Between gearbox and motor of a conveyor drum drive we need a standing ring gear that is also part of the backbone. Datum is the gear cover's seating face; the motor flange's seating face is at 42 mm. Both neighbours have a 77.92 mm register that enters 3 mm. Six M5 screws on an 88 mm circle run from the cover into the flange.

Three planets roll inside: 24 teeth, module 1, 20 degrees, 24 mm orbit, 11.8 mm wide, with their middle at 26.5 mm. Their sun has 24 teeth, and their carrier must turn at a quarter of its speed. The carrier is 64 mm across.

The drum's shell turns outside, bored 105 mm. Oil lies in that gap and has to reach the gears.

Belt tension bends the backbone with 127 Nm. The teeth take 11 Nm at starting, and up to 74 Nm of reaction passes through. Make 1,500 a year.

With the ring held, the carrier turns at 1 / (1 + ring / sun), so a quarter of a 24-tooth sun's speed needs 72 teeth.

The outside is 100 mm, 2.5 mm clear of the turning shell. As a tube of 100 by 78 mm the ring sees only about 2 MPa from 127 Nm. Bending pulls the worst screw with 2 x 127 / (6 x 0.044) = 0.96 kN. The screws pass through plain 5.5 mm holes, 4 mm outside the tooth roots.

The teeth are 13 mm wide, from 20 to 33 mm. On both sides the bore is 78 mm, beyond the 74.5 mm root circle. A broach can pass straight through, and the same bore centres cover and flange. Tooth tips stop at 70.4 mm, clear of the planets' root fillets.

It is 42CrMo4, turned, broached, drilled and nitrided, which distorts the teeth little; then the registers are ground. Two 8 mm radial holes, 10 mm from the datum, let oil in beside the teeth.

The part in build123d (millimetres):

```python
"""Fixed ring."""

import math
from build123d import *

HOUSING_IN = 36
SUN_BEARING = (15, 32, 9)
MODULE, PRESSURE_ANGLE, BACKLASH = 1, 20, 0.08
RING_TEETH = 72
RING_TIP = MODULE * (RING_TEETH - 1.6)  # short teeth clear the planets' root fillets
CELL = 13
PIN_OUT = 4
DRIVE_D, REGISTER_D, REGISTER_L = 100, 78, 3
BOLT_R = 44
BOLTS = 6
FIXED_CARRIER_L = 25
GEAR_COVER_L = 16
GEAR_COVER_WEB = 3
CARRIER_L = 21
OIL_HOLE_D = 8  # lets the oil in to the gears
FIXED_CARRIER_AT = HOUSING_IN + 5
STAGE_2_AT = FIXED_CARRIER_AT + FIXED_CARRIER_L
GEAR_COVER_AT = STAGE_2_AT + CELL
SUN_BEARING_AT = GEAR_COVER_AT + GEAR_COVER_WEB
CARRIER_AT = SUN_BEARING_AT + SUN_BEARING[2]
FIXED_RING_AT = GEAR_COVER_AT + GEAR_COVER_L - REGISTER_L
STAGE_1_AT = CARRIER_AT + CARRIER_L
FRONT_AT = STAGE_1_AT + CELL + PIN_OUT + 2


class R(float):
    """A corner that is rounded; a plain number is a chamfer."""


def section(points):
    """Half section of a round piece, from corners (diameter, z) or (diameter, z, chamfer)."""
    with BuildSketch() as half:
        Polygon(*[(p[0] / 2, p[1]) for p in points], align=None)
        for d, z, size in [p for p in points if len(p) == 3]:
            (fillet if isinstance(size, R) else chamfer)(half.vertices().sort_by_distance((d / 2, z))[0], size)
    return Plane.XZ * half.face()


def polar(r, angle):
    return r * math.cos(math.radians(angle)), r * math.sin(math.radians(angle))


def spaced(count, first=0):
    return [first + 360 * i / count for i in range(count)]


def facing(angle, r, z):
    """The plane on a piece's side, at radius r, that looks outward."""
    return Plane((*polar(r, angle), z), x_dir=(0, 0, 1), z_dir=(*polar(1, angle), 0))


def flanks(teeth, inner, outer, thicker):
    """For each tooth, its rising and its falling involute between two radii."""
    pitch, pressure = MODULE * teeth / 2, math.radians(PRESSURE_ANGLE)
    base = pitch * math.cos(pressure)
    start = max(base, inner)

    def half(r):
        roll = math.acos(base / r)
        return math.degrees((math.pi * MODULE / 2 + thicker) / 2 / pitch + math.tan(pressure) - pressure - math.tan(roll) + roll)

    radii = [start + (outer - start) * (i / 4) ** 1.5 for i in range(5)]
    side = [(inner, half(start))] * (inner < base) + [(r, half(r)) for r in radii]
    return [([polar(r, a - h) for r, h in side], [polar(r, a + h) for r, h in side[::-1]]) for a in spaced(teeth)]


def toothed(teeth):
    with BuildSketch() as outline:
        with BuildLine():
            for (up, down), (following, _) in zip(teeth, teeth[1:] + teeth[:1]):
                Spline(up)
                RadiusArc(up[-1], down[0], -math.hypot(*down[0]))
                Spline(down)
                RadiusArc(down[-1], following[0], -math.hypot(*down[-1]))
        make_face()
    return outline.face()


BOLT_PLACES = [polar(BOLT_R, a) for a in spaced(BOLTS)]
OIL_ANGLES = spaced(2, 90)
RING_GAPS = flanks(RING_TEETH, RING_TIP / 2, MODULE * (RING_TEETH / 2 + 1.25), 1.5 * BACKLASH)
FIXED_RING_L = FRONT_AT + REGISTER_L - FIXED_RING_AT
FIXED_TEETH_AT = STAGE_1_AT - FIXED_RING_AT
FIXED_RING = [(REGISTER_D, 0, 0.5), (DRIVE_D, 0, 0.5), (DRIVE_D, FIXED_RING_L, 0.5), (REGISTER_D, FIXED_RING_L, 0.5), (REGISTER_D, FIXED_TEETH_AT + CELL, R(0.8)),
              (RING_TIP, FIXED_TEETH_AT + CELL), (RING_TIP, FIXED_TEETH_AT), (REGISTER_D, FIXED_TEETH_AT, R(0.8))]

with BuildPart() as ring:
    revolve(section(FIXED_RING), Axis.Z)
    extrude(toothed(RING_GAPS), FIXED_RING_L, mode=Mode.SUBTRACT)
    with Locations(*BOLT_PLACES):
        Hole(5.5 / 2)
    with Locations(*[facing(a, DRIVE_D / 2, FIXED_TEETH_AT / 2) for a in OIL_ANGLES]):
        Hole(OIL_HOLE_D / 2, 15)

result = ring.part
```
